- Closes the gap between a compressor's cooler and the removable right panel, so that all cooling air goes through the core.
- Datum: the cabinet's front left corner on the floor; y back, z up.
- Cooler face: y 50 to 690, z 625 to 925. The finned core takes y 90 to 650, z 685 to 917; headers, air duct and top plate frame it. Seven flutes, 3 mm wide and 0.8 mm deep, run across the face of each header.
- Panel: flat, 1.5 mm from the cooler's face once screwed on; rails on the cooler set this gap. They lie along the face's lower and upper edges, below z 625 and above z 925, from y 107 to 633. Its grille covers y 93 to 647, z 690 to 916.
- An outlet boss, 38 mm across, stands out of the cooler at y 662, z 655 and passes through a 44 mm hole in the panel. It is welded on.
- The panel comes off for service and goes back on many times.
- Oil in the cooler is estimated at 94 °C; the machine trips at 110 °C.
- 1,500 a year.

Without a seal, air would slip round the core through the 1.5 mm gap. The rails close 526 mm of the face's edge below and above; the rest leaves 2 × (640 + 300 − 526) × 1.5 = 1,200 mm² of bypass. A flat frame of self-adhesive foam fills it, cut on a steel-rule die in one stroke.

- **Thickness:** 2 mm. The rails stop the panel at 1.5 mm, so the foam is pressed by a quarter on the flat metal, however hard the screws are tightened. Over the headers' flutes the gap is 2.3 mm, and the foam doesn't reach the bottom: 14 × 3 × 0.3 = 13 mm² stays open. That is 1% of the bypass and can be left.
- **Outline:** 640 × 296 mm, z 627 to 923. It is as long as the cooler's face, but ends 2 mm short of the rails at its lower and upper edges. The face's full 300 mm leaves no play there: foam that is stuck on a little off gets between rail and panel and holds the panel away. The seal bears 40 mm wide on each header but only 6 mm on the top plate, which is its weakest strip.
- **Window:** 560 × 232 mm, z 685 to 917, as the finned core. It reaches 3 mm beyond the grille at each side, 1 mm at the top and 5 mm at the bottom, so no foam hangs before the grille. With only 1 mm at the bottom too, it starts at z 689, and the foam covers the lowest 4 mm of the fins.
- **Boss hole:** 44 mm, as the panel's hole, which leaves 3 mm all round the boss. A hole of the boss's own 38 mm leaves no play: the foam lies on the weld's bead, and catches and tears as the panel goes on and off. At least 6 mm of foam is left all round the hole.

It is stuck to the panel and comes off with it, which leaves the cooler's face free for cleaning. The foam's life at 94 °C is still to be tested.

The part in build123d (millimetres):

```python
"""Cooler seal, as cut. y and z are the cabinet's; x starts at the face that bears on the cooler, and the panel is at x = 2."""

import math
from build123d import *

X, Y, Z = Vector(1, 0, 0), Vector(0, 1, 0), Vector(0, 0, 1)
CUT = Mode.SUBTRACT
COOLER = Vector(932, 50, 625)
COOLER_L = 640
DUCT_H = 60
HEADER_W = 40
TUBES = 8
TUBE_H = 6
FIN_H = 23
ROW = TUBE_H + FIN_H
CORE_H, TOP_PLATE = TUBES * ROW + 4, 4  # the headers end 4 above the top tube
COOLER_H = DUCT_H + CORE_H + TOP_PLATE
OUTLET_HOLE = 44  # as the panel's hole: 3 clear of the boss all round
AIR_PORT_Z = 30
OUTLET_Y = 612
OUTLET_AT = (COOLER.Y + OUTLET_Y, COOLER.Z + AIR_PORT_Z)
CORE_MIDDLE = (COOLER.Y + COOLER_L / 2, COOLER.Z + DUCT_H + CORE_H / 2)
COOLER_SEAL = 2  # the side panel bears on the rails, which stand 1.5 proud of the core
RAIL_PLAY = 2  # from the seal's lower and upper edges to the rails: no foam may get under the panel there


def across(axis, at):
    """The sketch plane square to an axis: y, z for "x"; x, z for "y"; x, y for "z"."""
    return {"x": Plane.YZ.offset(at), "y": Plane.XZ.offset(-at), "z": Plane.XY.offset(at)}[axis]


def pull(sketch, axis, start, end, mode=Mode.ADD, taper=0):
    """Extrudes a flat sketch along an axis."""
    way = {"x": X, "y": Y, "z": Z}[axis] * math.copysign(1, end - start)
    extrude(across(axis, start) * sketch, abs(end - start), dir=way, taper=taper, mode=mode)


def rounds(places, d):
    with BuildSketch() as shape:
        with Locations(*places):
            Circle(d / 2)
    return shape.sketch


def windows(places, w, h, r=0):
    with BuildSketch() as shape:
        with Locations(*places):
            RectangleRounded(w, h, r) if r else Rectangle(w, h)
    return shape.sketch


with BuildPart() as seal:
    pull(windows([(CORE_MIDDLE[0], COOLER.Z + COOLER_H / 2)], COOLER_L, COOLER_H - 2 * RAIL_PLAY, 4), "x", 0, COOLER_SEAL)
    pull(windows([(CORE_MIDDLE[0], COOLER.Z + DUCT_H + TUBES * ROW / 2)], COOLER_L - 2 * HEADER_W, TUBES * ROW, 2), "x", 0, COOLER_SEAL, CUT)  # all fins and tubes
    pull(rounds([OUTLET_AT], OUTLET_HOLE), "x", 0, COOLER_SEAL, CUT)

result = seal.part
```
